Just above the knee, this cuff passes an exoskeleton's force to the wearer's thigh. It screws to a flat frame face by four M4 threads, 33 mm apart along the limb, in rows 12 mm behind and 54 mm in front of the knee axis's line. There the face reaches from 6 mm behind that line to 57 in front, and 9 mm lugs carry the rear threads. From the same line and face, the thigh is a circle of 78 mm radius centred 3 mm behind and 97 mm legward, with a 5 mm foam pad between.

A 40 mm strap goes round the leg. It is held at the rear by a 6 mm pin, 63 mm behind and 25 legward, and at the front by a sliding loop, 5 mm thick, whose 18 mm tongue has saw-tooth grooves 2 mm apart and 1 deep. An M5 knob with a 10 mm stud clamps the loop 71 mm in front and 31 legward, pointing forward. The thigh pushes forward or back with 374 N at each assist, and with 720 N in a rare fall. Ten a year.

The push acts 97 mm off the frame, so it tips the cuff: 374 × 97 / 66 = 550 N on a row of screws, 275 N each. Their heads sit on 3.5 mm of nylon at the bottom of deep wells, and are reached from the leg's side before the pad goes in.

The body is a 1.5 mm outer skin and a 1.5 mm saddle of 87 mm radius, joined by three webs, which is lighter than a solid block. Windows open the middle web and the base where they carry little. The rear pin sits in two eyes 42 mm apart. At the front, two saw teeth and a pair of rails hold the loop, and an M5 insert takes the knob.

PA12 is printed on edge, so that its layers follow the bent section. With a skin, saddle and middle web of 1 mm, outer webs of 1.5 and 1.2 round the wells, I estimate that notches may crack from about 610 N, 15% short of the 720 N fall. So every wall is half as thick again: 1.5 mm for the skin, the saddle and the middle web, 2.25 for the outer webs and 1.8 round the wells. The saddle's lips, the knob's rib and the bridges across the long slot grow with them. Stress falls at least as fast as thickness grows, so cracks start from about 610 × 1.5 = 915 N, and the fall is met with 27% to spare. The cuff must still be inspected after one.

The model, in FreeCAD:

```python
"""Lower thigh shell. X runs toward the foot from the middle of the four screws, Y forward from the knee axis's line, and Z away from the leg from the frame's face, so legward is -Z."""

import math
import FreeCAD as App
import Part
from FreeCAD import Vector

PILOT_PLAY = 0.4
CLEARANCE_HOLE = {3: 3.4, 4: 4.5, 5: 5.5}
INSERT_LENGTH = {3: 4, 4: 6, 5: 6}
BEAM_Y = -6
LUG_Y = -12  # the rear screws stand in lugs behind the frame's rear edge, which is at BEAM_Y
SHELL_W, SHELL_T, SHELL_R = 50, 1.5, 14
SADDLE_T, SADDLE_SHORT, WEB_T, MID_WEB_T, RIB_T = 1.5, 11, 2.25, 1.5, 2.1  # with the skin, thick enough for a fall
SADDLE_LIP = (12, 1.5)  # length and thickness of a doubler at each end of a saddle, where the leg presses hardest
SCREW_SEAT, SCREW_WELL, WELL_WALL, WELL_L = 3.5, 8.2, 1.8, 16
PIN_D = 6
PIN_PLAY = 0.2
PIN_LUG_D = 11
PIN_SINK = 2.5
STRAP_SLOT = (42, 3.5)
WEB_X = (STRAP_SLOT[0] + WEB_T) / 2
THIGH_SHELL = dict(rear=(-27, 31, 44), front=(70, 88, 45), saddle=((-11, -103), 87), mid_windows=[(-6, -8, 9), (8, -9, 10), (23, -11.5, 14), (42, -17, 18)],
                   base_window=(-1, 45), end_window=(-4, 56))
CUFF_SCREW_X, CUFF_SCREW_ROWS = 16.5, (LUG_Y, 54)
LOWER_THIGH_BASE = (-45, 45)
LOWER_WING = (-40, 42)
LONG_SLOT_AT, LONG_SLOT_SIZE = (-15, -20), (36, 4)  # along the limb, behind the rear screws
BRIDGES, BRIDGE_SIZE, BRIDGE_GROOVE_R = [(-WEB_X, 14), (0, 4)], (14, 3), 4  # the place and width of each, their length and depth, which keep out of the screw's well
BRIDGE_GROOVE_DEPTH = 0.5
HEAD_SPOT = (4.5, 1)
WING_HEAD_AT = (17, 22)
SKIRT, SKIRT_R, END_RIB_H = 5, 4, 3.5  # how far a base runs on past its bends, its corners, and its ribs
KNOB_FROM_END = 14
RAIL_SPAN, RAIL_T, RAIL_H = (-10, -2), 1.5, 2
LOOP_TONGUE = 18
TEETH, TOOTH_PITCH, TOOTH_H, TOOTH_AT = 2, 2, 1, -3.5  # both keep the loop from sliding over all its travel
X_AXIS = Vector(1, 0, 0)


def polar(radius, angle):
    """A vector in the YZ plane, at this angle from Y toward Z."""
    return Vector(0, radius * math.cos(math.radians(angle)), radius * math.sin(math.radians(angle)))


def stations(start, heading, moves):
    """The point and heading before each move and after the last. A move is a straight length, or (radius, degrees to the left)."""
    found = [(Vector(start), heading)]
    for move in moves:
        point, heading = found[-1]
        if isinstance(move, tuple):
            side = math.copysign(move[0], move[1])
            found.append((point + polar(side, heading + 90) - polar(side, heading + move[1] + 90), heading + move[1]))
        else:
            found.append((point + polar(move, heading), heading))
    return found


def beside(mark, distance):
    """The point at this distance to the left of a station."""
    return mark[0] + polar(distance, mark[1] + 90)


def side_line(start, heading, moves, distance):
    """The edges of a line that runs beside a path, at this distance to its left."""
    marks = stations(start, heading, moves)
    edges = []
    for move, a, b in zip(moves, marks, marks[1:]):
        if isinstance(move, tuple):
            halfway = stations(*a, [(move[0], move[1] / 2)])[-1]
            edges.append(Part.Arc(beside(a, distance), beside(halfway, distance), beside(b, distance)).toShape())
        else:
            edges.append(Part.LineSegment(beside(a, distance), beside(b, distance)).toShape())
    return edges


def band(start, heading, moves, left, right):
    """The face between two lines that run beside a path, at these distances to its left."""
    marks = stations(start, heading, moves)
    first, last = [Part.LineSegment(beside(end, left), beside(end, right)).toShape() for end in (marks[0], marks[-1])]
    edges = side_line(start, heading, moves, left) + [last] + side_line(start, heading, moves, right)[::-1] + [first]
    return Part.Face(Part.Wire(edges))


def polygon(*points):
    """A face in the YZ plane with its corners at these (y, z)."""
    corners = [Vector(0, y, z) for y, z in points]
    return Part.Face(Part.makePolygon(corners + corners[:1]))


def slab(face, x0, x1):
    """A face of the YZ plane, extruded from x0 to x1."""
    return face.translated(Vector(x0, 0, 0)).extrude(Vector(x1 - x0, 0, 0))


def cuff_screws(x=0):
    """Where a thigh cuff's four screws stand."""
    return [(x + along, y) for y in CUFF_SCREW_ROWS for along in (-CUFF_SCREW_X, CUFF_SCREW_X)]


def shell_path(shell, rear_cut=0, front_cut=0):
    """Start, heading and moves of the shell's outer face, from the rear wing's end to the front wing's, each cut back by so much."""
    (rear_y, rear_slope, rear_l), (front_y, front_slope, front_l) = shell["rear"], shell["front"]
    rear_t, front_t = (SHELL_R * math.tan(math.radians(slope / 2)) for slope in (rear_slope, front_slope))
    moves = [rear_l - rear_cut - rear_t, (SHELL_R, -rear_slope), front_y - rear_y - rear_t - front_t, (SHELL_R, -front_slope), front_l - front_cut - front_t]
    return Vector(0, rear_y, 0) - polar(rear_l - rear_cut, rear_slope), rear_slope, moves


def wing_plane(point, heading):
    """The placement on a shell's outer face at a point of its section, with Y along the section."""
    return App.Placement(point, App.Rotation(X_AXIS, heading))


def rear_plane(shell):
    return wing_plane(*shell_path(shell)[:2])


def knob_plane(shell):
    return wing_plane(*stations(*shell_path(shell, front_cut=KNOB_FROM_END))[-1])


def shell_plate(path, x0, x1):
    """A length of the shell's section, with round corners."""
    plate = slab(band(*path, 0, -SHELL_T), x0, x1)
    ends = [point + Vector(x, 0, 0) for point, _ in stations(*path)[:: len(path[2])] for x in (x0, x1)]
    corners = [e for e in plate.Edges if abs(e.Length - SHELL_T) < 0.01 and min((e.CenterOfMass - end).Length for end in ends) < SHELL_T]
    return plate.makeFillet(SKIRT_R, corners)


def saddle_path(shell):
    """Start, heading and moves of the saddle's face toward the leg, between the wings' ends and clear of the strap's rear fold."""
    centre, radius = Vector(0, *shell["saddle"][0]), shell["saddle"][1]
    rear, front = [math.degrees(math.atan2(point.z - centre.z, point.y - centre.y)) for point, _ in stations(*shell_path(shell))[::5]]
    lead = 2
    first, last = rear - math.degrees((SADDLE_SHORT + lead) / radius), front + math.degrees(lead / radius)
    return centre + polar(radius, first) - polar(lead, first - 90), first - 90, [lead, (radius, last - first), lead]


def saddle_web(shell, windows=()):
    centre, radius = Vector(0, *shell["saddle"][0]), shell["saddle"][1]
    path = shell_path(shell, SADDLE_SHORT - 3)
    marks = stations(*path)
    edges = side_line(*path, 0)
    edges.append(Part.LineSegment(marks[-1][0], centre).toShape())
    edges.append(Part.LineSegment(centre, marks[0][0]).toShape())
    web = Part.Face(Part.Wire(edges)).makeOffset2D(-SHELL_T / 2)
    circles = [Part.Circle(centre, X_AXIS, radius + SADDLE_T / 2)]
    circles += [Part.Circle(Vector(0, y, z), X_AXIS, d / 2) for y, z, d in windows]
    return web.cut([Part.Face(Part.Wire(circle.toShape())) for circle in circles]).Faces[0]


def teeth(count):
    """Saw teeth across a strap loop's tongue, from the knob toward the tongue's end. Their square faces take the strap's pull."""
    zigzag = [(TOOTH_AT - TOOTH_PITCH * k, z) for k in range(count + 1) for z in (TOOTH_H, 0)][1:-1]
    ridges = polygon(*zigzag, (zigzag[-1][0], -0.5), (zigzag[0][0], -0.5))
    return slab(ridges, -LOOP_TONGUE / 2, LOOP_TONGUE / 2)


def pin_lugs(root, depth):
    """Two eyes for a strap pin that lies along X, each on an arm that runs to y = root and is there as deep as this."""
    width = (SHELL_W - STRAP_SLOT[0]) / 2
    arm = polygon((0, PIN_LUG_D / 2), (0, -PIN_LUG_D / 2), (root, depth[0]), (root, depth[1]))
    eyes = []
    for x in (-SHELL_W / 2, STRAP_SLOT[0] / 2):
        eye = Part.makeCylinder(PIN_LUG_D / 2, width, Vector(x, 0, 0), X_AXIS)
        eyes.append(eye.fuse(slab(arm, x, x + width)))
    return eyes


def base_windows(shell, base):
    """Windows in a shell's base where the frame hides it: two between the webs, and one in each end that runs on past the section."""
    (y0, y1), bay = shell["base_window"], STRAP_SLOT[0] / 2
    places = [(side * bay / 2, (y0 + y1) / 2, bay - 6, y1 - y0) for side in (-1, 1)]
    for end in base:
        if abs(end) > SHELL_W / 2 + 15:
            places.append((math.copysign(abs(end) + SHELL_W / 2 - 2, end) / 2, sum(shell["end_window"]) / 2,
                           abs(end) - SHELL_W / 2 - 5, shell["end_window"][1] - shell["end_window"][0]))
    windows = []
    for x, y, length, width in places:
        window = Part.makeBox(length, width, SHELL_T, Vector(x - length / 2, y - width / 2, -SHELL_T))
        windows.append(window.makeFillet(3, [e for e in window.Edges if abs(e.Length - SHELL_T) < 0.01]))
    return windows


def head_spot():
    d, height = HEAD_SPOT
    spot = Part.makeCylinder(d / 2, height)
    return spot.makeFillet(0.9 * height, [max(spot.Edges, key=lambda e: e.CenterOfMass.z)])


def cuff_body(shell):
    """The section, the saddle on its webs, the eyes of the rear strap pin, and the seat of the strap loop."""
    body = slab(band(*shell_path(shell), 0, -SHELL_T), -SHELL_W / 2, SHELL_W / 2)
    inner = [slab(band(*saddle_path(shell), SADDLE_T, 0), -SHELL_W / 2, SHELL_W / 2)]
    for end, turn in zip(stations(*saddle_path(shell))[1:3], (0, 180)):
        lip = (shell["saddle"][1], math.degrees(SADDLE_LIP[0] / shell["saddle"][1]) * (1 if turn else -1))
        side = -1 if turn else 1
        inner.append(slab(band(end[0], end[1] + turn, [lip], side * SADDLE_T / 2, side * (SADDLE_T + SADDLE_LIP[1])), -WEB_X, WEB_X))
    for x in (-STRAP_SLOT[0] / 2 - WEB_T, STRAP_SLOT[0] / 2):
        inner.append(slab(saddle_web(shell), x, x + WEB_T))
    inner.append(slab(saddle_web(shell, shell["mid_windows"]), -MID_WEB_T / 2, MID_WEB_T / 2))
    body = body.fuse(inner).removeSplitter()

    rear = rear_plane(shell)
    gap_w = 2 * STRAP_SLOT[1] + PIN_D
    gap = Part.makeBox(STRAP_SLOT[0], gap_w, 2 * PIN_LUG_D, Vector(-STRAP_SLOT[0] / 2, -gap_w / 2, -PIN_LUG_D))
    body = body.cut(gap.transformed(rear.toMatrix()))
    pin = (rear * App.Placement(Vector(0, 0, -PIN_SINK), App.Rotation())).toMatrix()
    body = body.fuse([eye.transformed(pin) for eye in pin_lugs(2 * SADDLE_SHORT, (-PIN_SINK, PIN_SINK))])
    pin_hole = Part.makeCylinder((PIN_D + PIN_PLAY) / 2, SHELL_W, Vector(-SHELL_W / 2, 0, 0), X_AXIS)
    body = body.cut(pin_hole.transformed(pin)).removeSplitter()

    # the knob's boss on a plate and a rib, and teeth and rails that hold the strap loop
    knob = knob_plane(shell).toMatrix()
    boss_h = INSERT_LENGTH[5]
    rib_h = boss_h / 2 + 1.5
    seat = [
        Part.makeCylinder(5.5, boss_h, Vector(0, 0, -boss_h)),
        Part.makeBox(STRAP_SLOT[0], 2 * RIB_T, rib_h, Vector(-STRAP_SLOT[0] / 2, -RIB_T, -rib_h)),
        Part.makeBox(LOOP_TONGUE, -2 * RAIL_SPAN[0], 2 * SHELL_T, Vector(-LOOP_TONGUE / 2, RAIL_SPAN[0], -2 * SHELL_T)),
        teeth(TEETH),
    ]
    for side in (-1, 1):
        x = side * (LOOP_TONGUE + PILOT_PLAY + RAIL_T) / 2
        seat.append(Part.makeBox(RAIL_T, RAIL_SPAN[1] - RAIL_SPAN[0], RAIL_H, Vector(x - RAIL_T / 2, RAIL_SPAN[0], 0)))
    body = body.fuse([shape.transformed(knob) for shape in seat])
    stud_hole = Part.makeCylinder(3, boss_h + 1.5, Vector(0, 0, -boss_h - 1.5))  # the stud's tip stays 2.5 off the floor
    return body.cut(stud_hole.transformed(knob)).removeSplitter()


def thigh_shell(base, wing):
    shell = THIGH_SHELL
    start, slope, (rear, rear_bend, _, front_bend, _) = shell_path(shell)
    marks = stations(*shell_path(shell))
    # round the screws, beside the webs
    leg = Part.makeCylinder(shell["saddle"][1] + SADDLE_T / 2, 2 * SHELL_W, Vector(-SHELL_W, *shell["saddle"][0]), X_AXIS)
    wells = [Part.makeCylinder(SCREW_WELL / 2 + WELL_WALL, WELL_L, Vector(x, y, -WELL_L)).cut(leg) for x, y in cuff_screws()]

    edge, front_y = BEAM_Y - SKIRT_R, marks[3][0].y
    section = (Vector(0, edge, 0), 0, [front_y - edge, front_bend, SKIRT])
    cuff = shell_plate(section, *base)
    parts = []
    for side, end in zip((-1, 1), base):  # a rib under each end of the base
        x = end - side * SKIRT_R
        parts.append(slab(band(*section, -SHELL_T / 2, -END_RIB_H), x, x + side * SHELL_T))
    parts.append(shell_plate((start + polar(9, slope), slope, [rear - 9, rear_bend, -marks[2][0].y]), *wing))
    parts.append(cuff_body(shell))
    cuff = cuff.fuse(parts).removeSplitter()
    cuff = cuff.cut(base_windows(shell, base))
    cuff = cuff.fuse(wells).removeSplitter()
    holes = []
    for x, y in cuff_screws():
        seat = Vector(x, y, -SCREW_SEAT)
        holes.append(Part.makeCylinder(SCREW_WELL / 2, shell["saddle"][1], seat, Vector(0, 0, -1)))
        holes.append(Part.makeCylinder(CLEARANCE_HOLE[4] / 2, SCREW_SEAT, seat))
    return cuff.cut(holes).removeSplitter()


def long_slot():
    x, y = LONG_SLOT_AT
    r = LONG_SLOT_SIZE[1] / 2
    half = LONG_SLOT_SIZE[0] / 2 - r
    a, b = Vector(x - half, y - r, 0), Vector(x + half, y - r, 0)
    c, d = Vector(x + half, y + r, 0), Vector(x - half, y + r, 0)
    outline = Part.Wire([
        Part.LineSegment(a, b).toShape(),
        Part.Arc(b, Vector(x + half + r, y, 0), c).toShape(),
        Part.LineSegment(c, d).toShape(),
        Part.Arc(d, Vector(x - half - r, y, 0), a).toShape(),
    ])
    return Part.Face(outline).extrude(Vector(0, 0, -SHELL_T))


cuff = thigh_shell(LOWER_THIGH_BASE, LOWER_WING)
cuff = cuff.cut(long_slot())

bridges = []
for x, width in BRIDGES:  # where the slot crosses a web it is a shallow round groove in a bridge
    y = LONG_SLOT_AT[1]
    neck, top = LONG_SLOT_SIZE[1] / 2, BRIDGE_SIZE[0] / 2
    bottom = top - BRIDGE_SIZE[1] / math.tan(math.radians(30))
    floor = -SHELL_T - BRIDGE_SIZE[1]
    profile = polygon((y - neck, 0), (y - neck, -SHELL_T), (y - top, -SHELL_T), (y - bottom, floor),
                      (y + bottom, floor), (y + top, -SHELL_T), (y + neck, -SHELL_T), (y + neck, 0))
    groove = Part.makeCylinder(BRIDGE_GROOVE_R, width + 2, Vector(x - width / 2 - 1, y, BRIDGE_GROOVE_R - BRIDGE_GROOVE_DEPTH), X_AXIS)
    bridges.append(slab(profile, x - width / 2, x + width / 2).cut(groove))
cuff = cuff.fuse(bridges).removeSplitter()

cuff = cuff.cut(Part.makeCylinder(CLEARANCE_HOLE[4] / 2, 2 * WELL_L, Vector(*cuff_screws()[0], -WELL_L)))
spot_place = rear_plane(THIGH_SHELL) * App.Placement(Vector(*WING_HEAD_AT, 0), App.Rotation())
cuff = cuff.fuse(head_spot().transformed(spot_place.toMatrix()))

result = cuff.removeSplitter()
Part.show(result)
```
